- The removable front of a 2U rack unit: it hides the cords and the rack screws behind it.
- Datum: the centre of its back face.
- Four moulded clips straddle its long edges at ±155.6 mm sideways, two on top and two below. Each is 22 mm wide, and its hinge axis lies 38.55 mm above or below centre.
- Over the edge, a clip's web fills the space from 42.05 to 43.55 mm from centre. Its barb, 10 mm wide, snaps into the cover from 25.05 to 28.55 mm.
- Room: the rack panel behind is 482.6 x 88.1 mm; the rack screws are at ±232.55 mm.
- A hand pulls one long edge near its ends, with up to 40 N. Let go, the cover drops and hangs from two clips, so it should weigh no more than 0.45 kg.
- Indoors, handled daily; 4,000 a year.

Nothing here needs a fold, so the cover is a flat sheet of DC01 steel, turret-punched and powder coated. It is as wide as the panel, 482.6 mm, to hide the rack screws, and 87 mm high.

At 1.2 mm thick it weighs 482.6 × 87 × 1.2 × 7.85 × 10⁻⁶ = 0.396 kg, or 0.39 kg after its cut-outs. Sheet of 1.5 mm would weigh 0.49 kg and break the limit.

Each clip sits in a notch 22.5 mm wide and 1.55 mm deep. The notch brings the clip's top level with the cover's edge and stops it from sliding along. Behind the notch, an 11 x 4 mm window takes the barb with play for the coating. The 13 mm of steel between notch and window is far wider than the sheet is thick, so it punches cleanly.

The corners are rounded to 5 mm for the hands that pull there. Punched edges are sharp, and a burr can cut those hands, so every edge is deburred before coating and the outline is rounded to 0.3 mm on both faces. The notches and windows are deburred but stay square: the clips fill the notches and cover the windows in front, and rounding there would take 0.3 mm of the 0.8 mm by which the barbs reach into the steel.

CAD program (OpenSCAD, mm):

```openscad
// Cover.

$fn = 96;

U = 44.45;
PANEL_W = 482.6;
PANEL_H = 88.1;
CORNER_R = 5;
EDGE_R = 0.3;  // on both faces of the outline, for the hands that pull there; notches and windows are only deburred
COVER_T = 1.2;
PLAY = 0.5;  // between a coated punched edge and a moulding: a side over the windows' width, in all over their height and the notches' width
PIVOT_INSET = 5.5;
SAG_ROOM = 0.5;  // both hinge axes and the cover stand this much high, and settle as the loaded unit sags in the rack
PIN_Z = PIVOT_INSET + SAG_ROOM;
BAR_Z = PANEL_H - PIVOT_INSET + SAG_ROOM;
COVER_Z = (PIN_Z + BAR_Z) / 2;
FINGERS = 9;
FINGER_PITCH = U;
FINGER_X = [for (i = [0 : FINGERS - 1]) (i - floor(FINGERS / 2)) * FINGER_PITCH];
CLIP_X = [FINGER_X[0] + FINGER_PITCH / 2, FINGER_X[FINGERS - 1] - FINGER_PITCH / 2];
CLIP_W = 22;
CLIP_TOP = 5;
CLIP_T = 1.5;
COAT_ROOM = 0.1;  // for the powder on each face and edge of the cover
BARB_W = 10;
BARB_L = 3.5;
BARB_Z = -10;
COVER_H = 87;
NOTCH_W = CLIP_W + PLAY;
NOTCH_Z = BAR_Z - COVER_Z + CLIP_TOP - CLIP_T - COAT_ROOM;
CATCH_W = BARB_W + 2 * PLAY;  // windows for the barbs
CATCH_H = BARB_L + PLAY;
CATCH_Z = BAR_Z - COVER_Z + BARB_Z - BARB_L / 2;

eps = 0.01;

// A disc with rounded rims, one for each corner of the plate
module corner() {
    rotate_extrude()
        hull() {
            square([CORNER_R - EDGE_R, COVER_T]);
            for (z = [EDGE_R, COVER_T - EDGE_R])
                translate([CORNER_R - EDGE_R, z])
                    circle(r = EDGE_R);
        }
}

module plate() {
    hull()
        for (x = [-1, 1], y = [-1, 1])
            translate([x * (PANEL_W / 2 - CORNER_R), y * (COVER_H / 2 - CORNER_R), 0])
                corner();
}

module window(w, h) {
    translate([-w / 2, -h / 2, -eps])
        cube([w, h, COVER_T + 2 * eps]);
}

module cover() {
    difference() {
        plate();
        for (side = [1, -1], x = CLIP_X) {
            translate([x, side * (NOTCH_Z + CLIP_T), 0])
                window(NOTCH_W, 2 * CLIP_T);
            translate([x, side * CATCH_Z, 0])
                window(CATCH_W, CATCH_H);
        }
    }
}

cover();
```
